An energy chain runs along each side of our crane's boom, and its moving end needs a seat on the telescoping part.

The seat is welded on the top edge of an upright lug, 15 mm thick, that faces forward. Take the lug's rear face as datum. The chain is 42 mm wide and its end bracket sits on top, with two M6 threads, 7 mm deep, on the centreline at 68 and 93 mm forward. Its screws come from below.

On one side, a hose bracket 4 mm thick is welded to the seat's front edge. Plugging in its couplings pushes with 200 N, on a line that passes 122 mm from the lug's front face. Use the same piece left and right; that makes 40 a year. It works outdoors.

The seat is a short cantilever, and a flat plate does it. I cut it by laser from 6 mm S355, with rounded corners, and weld it to the lug.

It is 42 mm wide, like the chain, and 108 mm long: 15 mm lie on the lug, and the front edge ends 15 mm past the forward screw. Two 6.6 mm holes on the centreline take M6 × 12 screws, which leave 6 mm of thread in the chain's bracket.

The hose bracket's side sets the thickness. There 200 N × 122 mm is 24 N m at the lug's face. On 42 × 6 mm that makes 97 MPa, which S355 carries with room for rough handling. The 6 mm front edge also gives the 4 mm bracket something to weld to. The holes are symmetrical, so one pattern fits both sides.

The part in FreeCAD (millimetres):

```python
"""Chain shelf. Forward is -y; the lug's rear face lies at y = -1262, and the shelf's underside at z = 0."""

import FreeCAD as App
import Part
from FreeCAD import Vector

CHAIN_W = 42
CHAIN_MOVING = (-1355, -1330)
ROD_LUG_Y = -1262
CLEAR = {3: 3.4, 4: 4.5, 5: 5.5, 6: 6.6, 8: 9, 10: 11, 12: 13.5, 16: 17.5, 20: 22}

y0 = CHAIN_MOVING[0] - 15
shelf = Part.makeBox(CHAIN_W, ROD_LUG_Y - y0, 6, Vector(-CHAIN_W / 2, y0, 0))
shelf = shelf.makeFillet(4, [e for e in shelf.Edges if e.BoundBox.ZLength > 1])
for y in CHAIN_MOVING:
    shelf = shelf.cut(Part.makeCylinder(CLEAR[6] / 2, 8, Vector(0, y, -1)))

result = shelf
Part.show(result)
```
